The upper body of a three-jaw gripper, 400 a year, holds a 98 mm piston (top 29.5 mm above the lower joint, travel 16 down, 6 bar) and a 33 mm rod bush with a 39 mm flange under the roof at 30. A 63 mm three-armed wedge sweeps 35.5 to 61.5 and drives jaws at 90, 210 and 330°, undersides at 38.5, 20 mm wide, 30 across three 15° ribs a side, 6 apart, from 22 mm out; tilt 240 Nm. It meets three M8 bolts from above (112 mm circle, 30/150/270°); below, a 97.92 mm spigot, six M5 screws and a dowel on 111 mm, and air lines 54 mm out at 255 and 285° for G1/8 fittings; on top at 62, a 53 mm disc (M3 on 40 mm), 15 mm posts on 72 mm and a 24 × 9.5 mm label; on the side at 150°, an M5 purge plug at 35.5; and clamped M8 switches, 63 mm out under two jaws, each pushed up to a 9.84 mm cap pressed into the head.

Cylinder and jaw guides must stay in line, so one piece of 7075-T6 holds both. It is turned from bar, milled, honed and hard anodised, and the bore is polished.

The grooves are cut straight into the head, 150 mm across. About 51 mm of each jaw stays guided, so 240 Nm gives 6 × 240,000 / (28.5 × 51²) = 19 MPa on the ribs. Each flank has 0.03 mm of play once coated. The grooves' mouths have lead-ins for the jaws.

Below the head the body is 125 mm across. The M8 holes leave 2.75 mm to the bore. Their heads sit on ledges at 40 mm, in three flats between the jaws.

The upper air window opens from a well in the chamber's roof, so the piston's seal crosses no edge in its stroke. Flutes under the jaws take the switch leads, and two of them widen into flat pockets for the clamps.

The part in build123d (millimetres):

```python
"""Housing. z counts from the gripper's mounting face, 40 mm below the lower joint."""

from math import cos, radians, sin, sqrt, tan
from build123d import *

HEAD_D = 150
BODY_D = 125
SEAM_Z = 40
HEAD_Z = 63
LEDGE_Z = 80
LEAN_Z = 90.5
TOP_Z = 102
FLAT_R = 63
WALL_R = 56
LEAN = 30
EDGE = 0.3
LEAD = 0.5
HARD_COAT = 0.025  # half of it grows outward
JAW_ANGLES = (90, 210, 330)
FLAT_ANGLES = (30, 150, 270)
FLUTE_D = 14
FLUTE_FLOOR_R = 57.5
FLUTE_R = FLUTE_FLOOR_R + FLUTE_D / 2
MOUNT_R = 56
MOUNT_D = 8.5
MOUNT_HEAD_D = 15
WALL_CIRCLE_R = 55.5  # circle of the screws and dowels in the cylinder wall
TIE_ANGLES = tuple(range(0, 360, 60))
TIE_M = 5
TIE_THREAD = 12
UPPER_DOWEL_ANGLE, LOWER_DOWEL_ANGLE = 105, 75  # the upper one clocks the housing on the part below; the lower one is not in this part
DOWEL_SLIP_D, DOWEL_SLIP_DEPTH = 4.1, 3.5  # blind, so that the dowels are shut in
STAR_R = 36
STAR_STEP_D, STAR_STEP = 16.5, 4
STAR_D, STAR_DEPTH = 15, 22  # seats of the optional pressure star
STAR_LOCK_M, STAR_LOCK_Z = 3, 84
STAR_LOCK_R = MOUNT_R - MOUNT_HEAD_D / 2
DISC_SCREW_R = 20
DISC_SCREW_M = 3
DISC_THREAD = 6
DISC_SCREW_LEAD = 0.8
LABEL_AT = (24.5, -40)
LABEL_L = 24
LABEL_W = 9.5
LABEL_RECESS, LABEL_PLAY = 0.4, 0.5
BORE_D = 98
PISTON_STROKE = 16
BORE_LEAD, BORE_LEAD_ANGLE = 1.2, 20
SPIGOT_H = 5
RIM_H = 8
END_GAP = 0.5
CHAMBER_H = RIM_H + PISTON_STROKE + 2 * END_GAP
PARTITION_Z = SEAM_Z + SPIGOT_H
CEILING_Z = PARTITION_Z + CHAMBER_H
BUSH_D = 33
OPEN_ANGLE, CLOSE_ANGLE = 255, 285
PORT_ANGLES = (OPEN_ANGLE, CLOSE_ANGLE)
PORT_Z = 52.5
PORT_FACE_D, PORT_FACE_R = 17, 61.5
PORT_D = 9.728
PORT_CORE_D = 8.8
PORT_THREAD, PORT_DEPTH = 9.3, 10.7  # two pitches of the thread are the tap's lead
GALLERY_D = 3.5
PORT_GALLERY_R = 53.3  # in the housing the galleries pass behind the fittings' studs
WINDOW_D, WINDOW_H, WINDOW_REACH_R = 20, 2, 55  # crescents that join gallery and chamber
WINDOW_R = WINDOW_REACH_R - WINDOW_D / 2
WELL_D, WELL_R = 21, 38  # the upper windows open from wells in the roofs, clear of the piston seals
MAIN_WINDOWS = {OPEN_ANGLE: PARTITION_Z, CLOSE_ANGLE: CEILING_Z}
GALLERY_ENDS = {OPEN_ANGLE: PORT_Z, CLOSE_ANGLE: CEILING_Z + WINDOW_H}
PLUG_M = 5
PURGE_ANGLE, PURGE_SIDE, PURGE_Z = 150, -12.3, 75.5
PURGE_THREAD, PURGE_DEPTH = 6, 46.5  # into the wedge room
JAW_Z = 78.5
JAW_W = 20
RIBS, RIB_PITCH, RIB_Z = 3, 6, 4
RIB_SPAN, RIB_TIP, RIB_FLANK = 30, 2, 15
RIB_HEIGHTS = [RIB_Z + k * RIB_PITCH for k in range(RIBS)]
GUIDE_FLOOR_Z = 77.5
GUIDE_SIDE_GAP = 0.25
GUIDE_FLANK_GAP = 0.03 + HARD_COAT / 2  # a running fit once coated
GUIDE_W = JAW_W + 2 * GUIDE_SIDE_GAP
RELIEF_W, RELIEF_DEPTH, RELIEF_CORNER = 4, 2.3, 1
WEDGE_H = 10
WEDGE_TOP_Z = TOP_Z - END_GAP
ROOM_Z = WEDGE_TOP_Z - WEDGE_H - PISTON_STROKE - END_GAP
ROOM_D, ROOM_ARM_R, ROOM_CORNER = 34, 36, 6
SENSOR_ANGLES = JAW_ANGLES[1:]
SENSOR_R = 63
SENSOR_WAY_D = 9.8
BRACKET_Z = 42.5
BRACKET_T = 11
BRACKET_M = 3
BRACKET_SCREWS = ((6.6, 3.8), (6.6, 11.2), (-6.6, 7.5))  # two hold the bracket, the third draws its slit shut
BRACKET_THREAD = 5
POCKET_W, POCKET_H, POCKET_CORNER = 25, 18, 2.6
POCKET_Z = BRACKET_Z - 0.2 + POCKET_H / 2
PITCH = {2.5: 0.45, 3: 0.5, 5: 0.8, 6: 1, 8: 1.25, 10: 1.5}
CORE = {2.5: 2.05, 3: 2.5, 5: 4.2, 6: 5, 8: 6.8, 10: 8.5}
DRILL_POINT = 118
CUT = Mode.SUBTRACT
UP = (Align.CENTER, Align.CENTER, Align.MIN)
DOWN = (Align.CENTER, Align.CENTER, Align.MAX)


def polar(r, angle, side=0):
    a = radians(angle)
    return (r * cos(a) - side * sin(a), r * sin(a) + side * cos(a))


def facing(angle, r, z, side=0):
    """A plane on the body's side that looks outward at this angle; its y is up."""
    return Plane((*polar(r, angle, side), z), x_dir=(*polar(1, angle + 90), 0), z_dir=(*polar(1, angle), 0))


def above(z, points):
    return Locations(*[Pos(x, y, z) for x, y in points])


def below(z, points):
    return Locations(*[Pos(x, y, z) * Rot(180, 0, 0) for x, y in points])


def ring_of(r, angles):
    return [polar(r, a) for a in angles]


def turned(outline):
    """The solid of revolution of an outline of (radius, z) about the z axis."""
    with BuildPart() as part:
        with BuildSketch(Plane.XZ):
            Polygon(*outline, align=None)
        revolve(axis=Axis.Z)
    return part.part


def point_length(d):
    return d / 2 / tan(radians(DRILL_POINT / 2))


def hole(d, depth, lead=0, flat=False):
    """A drilled hole that runs down from z = 0, with a lead-in at its mouth."""
    mouth = [(d / 2 + lead, 0), (d / 2, -lead)] if lead else [(d / 2, 0)]
    return turned([(0, 0), *mouth, (d / 2, -depth), (0, -depth - (0 if flat else point_length(d)))])


def core_depth(m, thread):
    return thread + 2 * PITCH[m]


def tapped(m, thread, depth=None, lead=EDGE):
    """A tapped hole: the thread at its major diameter, and the core hole beyond it."""
    return hole(m, thread, lead, flat=True) + hole(CORE[m], depth or core_depth(m, thread))


def bore_mouth(z):
    """The lead-in of a cylinder bore that opens downward at z."""
    return [(BORE_D / 2, z + BORE_LEAD), (BORE_D / 2 + BORE_LEAD * tan(radians(BORE_LEAD_ANGLE)), z)]


def air_windows(heights):
    """What joins a cylinder's two chambers to their galleries."""
    with BuildPart() as part:
        with above(heights[OPEN_ANGLE], [polar(WINDOW_R, OPEN_ANGLE)]):
            Cylinder(WINDOW_D / 2, WINDOW_H, align=UP)
        with BuildSketch(Plane.XY.offset(heights[CLOSE_ANGLE]).rotated((0, 0, CLOSE_ANGLE))):
            SlotCenterPoint(((WELL_R + WINDOW_R) / 2, 0), (WINDOW_R, 0), WINDOW_D)
            with Locations((WELL_R, 0)):
                Circle(WELL_D / 2)
        extrude(amount=WINDOW_H)
    return part.part


def rib_half(y):
    """Half the thickness of a rib at y from the jaw's middle."""
    return RIB_TIP / 2 + (RIB_SPAN / 2 - y) * tan(radians(RIB_FLANK))


def ribbed_flank(side_gap=0, flank_gap=0):
    """(y, z) up one toothed flank of a jaw, or with gaps, of its guide."""
    root, tip = JAW_W / 2 + side_gap, RIB_SPAN / 2 + side_gap
    return [(y, z + way * (rib_half(y) + flank_gap)) for z in RIB_HEIGHTS for y, way in ((root, -1), (tip, -1), (tip, 1), (root, 1))]


def both_flanks(flank):
    return flank + [(-y, z) for y, z in reversed(flank)]


def guide_outline():
    """(y, z) of a guide, with a grease and dirt relief under each side of the jaw."""
    wall, side, low = GUIDE_W / 2, JAW_W / 2, GUIDE_FLOOR_Z - RELIEF_DEPTH
    relief = [(side - RELIEF_W, GUIDE_FLOOR_Z), (side - RELIEF_W, low), (side, low), (side, GUIDE_FLOOR_Z), (wall, GUIDE_FLOOR_Z)]
    ribs = [(y, JAW_Z + z) for y, z in ribbed_flank(GUIDE_SIDE_GAP, GUIDE_FLANK_GAP)]
    return both_flanks([*relief, *ribs, (wall, TOP_Z - EDGE), (wall + EDGE, TOP_Z)])


def groove_mouth(side, grow):
    """Corners (x, y, z) of a guide's groove about z = 0, grown by so much, where its lead-in of 45 degrees is that wide."""
    root, tip = JAW_W / 2, RIB_SPAN / 2 + GUIDE_SIDE_GAP
    spread = GUIDE_FLANK_GAP + grow / cos(radians(RIB_FLANK))
    near, far = (sqrt((HEAD_D / 2) ** 2 - y**2) for y in (root, tip))
    return [(near + (far - near) * (y - root) / (tip - root) - LEAD + grow, side * y, way * (rib_half(y) + spread))
            for y, way in ((root, -1), (tip + grow, -1), (tip + grow, 1), (root, 1))]


UPPER_DOWEL, LOWER_DOWEL = ring_of(WALL_CIRCLE_R, (UPPER_DOWEL_ANGLE, LOWER_DOWEL_ANGLE))
LEAN_RUN = (TOP_Z - LEAN_Z) * tan(radians(LEAN))

head, body, seat = HEAD_D / 2, BODY_D / 2, BUSH_D / 2
with BuildPart() as part:
    add(turned([
        (body - EDGE, SEAM_Z), (body, SEAM_Z + EDGE), (body, HEAD_Z), (head - EDGE, HEAD_Z), (head, HEAD_Z + EDGE),
        (head, TOP_Z - EDGE), (head - EDGE, TOP_Z), (ROOM_D / 2, TOP_Z), (ROOM_D / 2, ROOM_Z),
        (seat, ROOM_Z), (seat, CEILING_Z + LEAD), (seat + LEAD, CEILING_Z), (BORE_D / 2, CEILING_Z), *bore_mouth(SEAM_Z)]))
    for angle in FLAT_ANGLES:
        with BuildSketch(Plane.XZ.rotated((0, 0, angle))):
            Polygon((FLAT_R, HEAD_Z), (HEAD_D, HEAD_Z), (HEAD_D, TOP_Z), (WALL_R - LEAN_RUN, TOP_Z), (WALL_R, LEAN_Z),
                    (WALL_R, LEDGE_Z), (FLAT_R - EDGE, LEDGE_Z), (FLAT_R, LEDGE_Z - EDGE), align=None)
        extrude(amount=head, both=True, mode=CUT)
    for angle in JAW_ANGLES:
        with BuildSketch(facing(angle, 0, 0)) as guide:
            Polygon(*guide_outline(), align=None)
            fillet(guide.vertices().group_by(Axis.Y)[0], RELIEF_CORNER)
        extrude(amount=HEAD_D, dir=(*polar(1, angle), 0), mode=CUT)
    for side in (1, -1):  # lead-ins at the mouths of the grooves
        mouth = Solid.make_loft([Wire.make_polygon(groove_mouth(side, grow)) for grow in (-EDGE, LEAD + EDGE)], ruled=True)
        with Locations(*[Rot(0, 0, a) * Pos(0, 0, JAW_Z + z) for a in JAW_ANGLES for z in RIB_HEIGHTS]):
            add(mouth, mode=CUT)
    with BuildSketch(Plane.XY.offset(ROOM_Z)):
        with PolarLocations(ROOM_ARM_R / 2, 3, JAW_ANGLES[0]):
            RectangleRounded(ROOM_ARM_R, GUIDE_W, ROOM_CORNER)
    extrude(amount=TOP_Z - ROOM_Z, mode=CUT)
    with above(SEAM_Z, ring_of(FLUTE_R, JAW_ANGLES)):
        Cylinder(FLUTE_D / 2, HEAD_Z - SEAM_Z, align=UP, mode=CUT)

    # Mounting holes, seats of the pressure star, cover disc and label
    with above(TOP_Z, ring_of(MOUNT_R, FLAT_ANGLES)):
        Cylinder(MOUNT_HEAD_D / 2, TOP_Z - LEDGE_Z, align=DOWN, mode=CUT)
    with above(LEDGE_Z, ring_of(MOUNT_R, FLAT_ANGLES)):
        add(hole(MOUNT_D, LEDGE_Z - SEAM_Z, EDGE), mode=CUT)
    with above(TOP_Z, ring_of(STAR_R, FLAT_ANGLES)):
        add(hole(STAR_STEP_D, STAR_STEP, EDGE, flat=True), mode=CUT)
    with above(TOP_Z - STAR_STEP, ring_of(STAR_R, FLAT_ANGLES)):
        add(hole(STAR_D, STAR_DEPTH - STAR_STEP, LEAD, flat=True), mode=CUT)
    with Locations(*[facing(a, STAR_LOCK_R + EDGE, STAR_LOCK_Z) for a in FLAT_ANGLES]):
        add(hole(STAR_LOCK_M, STAR_LOCK_R - STAR_R, 2 * EDGE, flat=True), mode=CUT)
    with above(TOP_Z, ring_of(DISC_SCREW_R, FLAT_ANGLES)):
        add(tapped(DISC_SCREW_M, DISC_THREAD, lead=DISC_SCREW_LEAD), mode=CUT)
    with BuildSketch(Plane.XY.offset(TOP_Z)):
        with Locations(LABEL_AT):
            SlotOverall(LABEL_L + LABEL_PLAY, LABEL_W + LABEL_PLAY)
    extrude(amount=-LABEL_RECESS, mode=CUT)

    # Joint with the part below
    with below(SEAM_Z, ring_of(WALL_CIRCLE_R, TIE_ANGLES)):
        add(tapped(TIE_M, TIE_THREAD), mode=CUT)
    with below(SEAM_Z, [UPPER_DOWEL]):
        add(hole(DOWEL_SLIP_D, DOWEL_SLIP_DEPTH, EDGE), mode=CUT)

    # Air ports, galleries and windows
    for angle in PORT_ANGLES:
        with Locations(facing(angle, PORT_FACE_R, PORT_Z)):
            Cylinder(PORT_FACE_D / 2, body - PORT_FACE_R, align=UP, mode=CUT)
            add(hole(PORT_D, PORT_THREAD, EDGE, flat=True) + hole(PORT_CORE_D, PORT_DEPTH, flat=True), mode=CUT)
        with below(SEAM_Z, [polar(PORT_GALLERY_R, angle)]):
            add(hole(GALLERY_D, GALLERY_ENDS[angle] - SEAM_Z), mode=CUT)
    add(air_windows(MAIN_WINDOWS), mode=CUT)
    with Locations(facing(PURGE_ANGLE, FLAT_R, PURGE_Z, PURGE_SIDE)):
        add(tapped(PLUG_M, PURGE_THREAD, PURGE_DEPTH), mode=CUT)

    # Pockets of the sensor brackets, and the sensors' ways up to the jaws
    for angle in SENSOR_ANGLES:
        with BuildSketch(facing(angle, FLUTE_FLOOR_R, POCKET_Z)):
            RectangleRounded(POCKET_W, POCKET_H, POCKET_CORNER)
        extrude(amount=BRACKET_T, mode=CUT)
        with Locations(*[facing(angle, FLUTE_FLOOR_R, BRACKET_Z + z, y) for y, z in BRACKET_SCREWS]):
            add(tapped(BRACKET_M, BRACKET_THREAD), mode=CUT)
    with above(HEAD_Z, ring_of(SENSOR_R, SENSOR_ANGLES)):
        Cylinder(SENSOR_WAY_D / 2, GUIDE_FLOOR_Z - HEAD_Z, align=UP, mode=CUT)

result = part.part
```
